This cover closes the tail of a rack carrier and comes off rearward, without tools for anything else, to free the battery's way out at the side. 500 a year; tooling below 15,000 euros.

From axle, centreline and floor: the body is 684 wide and ends at y = 470, measured at z = 64, with a 1,400 bow and 120 corners. Its walls lean in 3° up to z = 243. The fixed rear shell ends at y = 256 below z = 232, and at y = 312 above.

Through the tail look a scanner slot (z 132 to 174, full width), two light strips (x 175 to 317 each side, z 98 to 113), a button recess (132 by 50, centre x −176, z 205) and a charging port (110 wide, z 71 to 91). A separate lid covers the top. Two aluminium straps, bonded inside the cover's sides, reach forward under the rear shell, and four M4 screws through that shell hold them (y = 246, z 82 and 210 on each side). Electronics inside need air.

A moulding this large would break the tool limit, so I thermoform 3 mm flame-retardant ABS over a simple form and rout the openings. The 3° lean of the walls serves as draft.

The edge follows the rear shell's step with a 1.5 mm seam. Below z = 230.5 the cover's sides reach forward to y = 257.5, and so the flank opens when it is pulled off. Above that it begins at 313.5 and leaves the shell its rim.

The scanner slot runs right round the end and both corners. The port gets a notch open at the bottom, with 3 mm of air at its sides and top, so the cover slides off past it. Light strips have 0.4 above and below. Two slits of 75 by 6 near the top let warm air out. The top is open under the lid, with a rim left to carry it. A groove 2 wide and 1 deep outlines the charging panel.

The inner corners at the scanner slot's ends and at the step in each side have a radius of 3 mm. A router cutting through the wall leaves its own radius there, and ABS cracks from square corners. At the step the round narrows the seam from 1.5 to 0.9 at the rear shell's corner. The slot begins at y = 359, 3 ahead of the floor and roof glued into it, so their square ends clear the rounds; that leaves a gap of 3 at those ends.

CAD program (CadQuery, mm):

```python
"""Tail cover."""

import math
import cadquery as cq

SIDES = (1, -1)
HALF_W, HALF_L = 342, 470  # at the shell's lower edge
BOW_R, CORNER_R = 1400, 120
HEM_Z, SHELL_TOP, SHELL_T, SHELL_DRAFT, SHELL_EDGE_R = 64, 243, 3, 3, 10
HATCH_INSET = 52
TAIL_Y = 312
TAIL_SEAM = 1.5
CUT_R = 3  # the router's, in the inner corners of slot and step
DOOR_Y = 256
DOOR_TOP = 232
VENT_X, VENT_Z, VENT_H = (20, 95), 214, 6
PANEL_W, PANEL_TOP, PANEL_R, PANEL_SEAM_W, PANEL_SEAM_DEPTH = 300, 122, 8, 2, 1  # the outline of the charging panel
PORT_GAP = 3
SLOT_Z, SLOT_H, LINER_T, SLOT_END_Y = 135, 36, 3, 362
LENS_Z, LENS_H, LENS_X, LENS_GAP, LENS_SLOT_R = 98, 15, (175, 317), 0.4, 3
POD_X, POD_Z, POD_H, POD_R = (-242, -110), 205, 50, 8
LOAD_Z = 290
PORT_W = 110
PORT_Z = 71
PORT_H = 20


def lean(z):
    """How far the shell's wall stands in from its lower edge at height z."""
    return (z - HEM_Z) * math.tan(math.radians(SHELL_DRAFT))


def plan(inset, z=0):
    """The body from above, drawn in by inset."""
    # the corner rounds keep their centres whatever the inset
    cx = HALF_W - CORNER_R
    cy = HALF_L - BOW_R + math.sqrt((BOW_R - CORNER_R) ** 2 - cx**2)
    sweep = math.acos(cx / (BOW_R - CORNER_R))
    w, l, r = HALF_W - inset, HALF_L - inset, CORNER_R - inset
    mx, my = cx + r * math.cos(sweep / 2), cy + r * math.sin(sweep / 2)
    ex, ey = cx + r * math.cos(sweep), cy + r * math.sin(sweep)
    return (
        cq.Workplane("XY", origin=(0, 0, z))
        .moveTo(w, -cy)
        .lineTo(w, cy)
        .threePointArc((mx, my), (ex, ey))
        .threePointArc((0, l), (-ex, ey))
        .threePointArc((-mx, my), (-w, cy))
        .lineTo(-w, -cy)
        .threePointArc((-mx, -my), (-ex, -ey))
        .threePointArc((0, -l), (ex, -ey))
        .threePointArc((mx, -my), (w, -cy))
        .close()
    )


def tub(wall):
    """The body's plain outer form, or with wall the room inside it."""
    return (
        plan(lean(0) + wall / math.cos(math.radians(SHELL_DRAFT)))
        .extrude(SHELL_TOP - wall, taper=SHELL_DRAFT)
        .faces(">Z")
        .edges()
        .fillet(SHELL_EDGE_R - wall)
    )


def rear_cutter(x, z, width, height, radius):
    """A rounded bar through the rear wall, centred on x and z."""
    return (
        cq.Workplane("XZ", origin=(x, SLOT_END_Y, z))
        .rect(width, height)
        .extrude(-HALF_L)
        .edges("|Y")
        .fillet(radius)
    )


def behind_seam(gap, radius):
    """The room behind the stepped seam of the tail, so far from the rear shell's edge."""
    door_y, rim_y, top = DOOR_Y + gap, TAIL_Y + gap, DOOR_TOP - gap
    return (
        cq.Workplane("YZ")
        .polyline([(door_y, HEM_Z), (2 * HALF_L, HEM_Z), (2 * HALF_L, LOAD_Z), (rim_y, LOAD_Z), (rim_y, top), (door_y, top)])
        .close()
        .extrude(2 * HALF_W, both=True)
        .edges("|X")
        .edges(cq.selectors.NearestToPointSelector((0, rim_y, top)))
        .fillet(radius)  # the step's inner corner
    )


part = tub(0).cut(tub(SHELL_T)).intersect(behind_seam(TAIL_SEAM, CUT_R))

# the opening under the top cover
part = part.cut(plan(HATCH_INSET, SHELL_TOP - 2 * SHELL_T).extrude(3 * SHELL_T))

# scanner slot; its rounds lie ahead of the floor and roof, which end square at SLOT_END_Y
slot = (
    cq.Workplane("YZ", origin=(0, SLOT_END_Y - CUT_R + HALF_L / 2, SLOT_Z + SLOT_H / 2))
    .rect(HALF_L, SLOT_H + 2 * LINER_T)
    .extrude(2 * HALF_W, both=True)
    .edges("|X")
    .fillet(CUT_R)
)
part = part.cut(slot)

# light strips and button pod
for side in SIDES:
    part = part.cut(
        rear_cutter(side * sum(LENS_X) / 2, LENS_Z + LENS_H / 2, LENS_X[1] - LENS_X[0], LENS_H + 2 * LENS_GAP, LENS_SLOT_R)
    )
part = part.cut(rear_cutter(sum(POD_X) / 2, POD_Z, POD_X[1] - POD_X[0], POD_H, POD_R))

# notch for the charging port
part = part.cut(
    rear_cutter(0, HEM_Z, PORT_W + 2 * PORT_GAP, 2 * (PORT_Z + PORT_H + PORT_GAP - HEM_Z), LENS_SLOT_R)
)

vents = (
    cq.Workplane("XZ", origin=(0, SLOT_END_Y, 0))
    .pushPoints([(side * sum(VENT_X) / 2, VENT_Z) for side in SIDES])
    .slot2D(VENT_X[1] - VENT_X[0], VENT_H)
    .extrude(-HALF_L)
)
part = part.cut(vents)

# the seam round the charging panel
outer, inner = [
    rear_cutter(0, 0, PANEL_W + 2 * grow, 2 * (PANEL_TOP + grow), PANEL_R + grow)
    for grow in (PANEL_SEAM_W / 2, -PANEL_SEAM_W / 2)
]
part = part.cut(outer.cut(inner).cut(tub(PANEL_SEAM_DEPTH)))

result = part
```
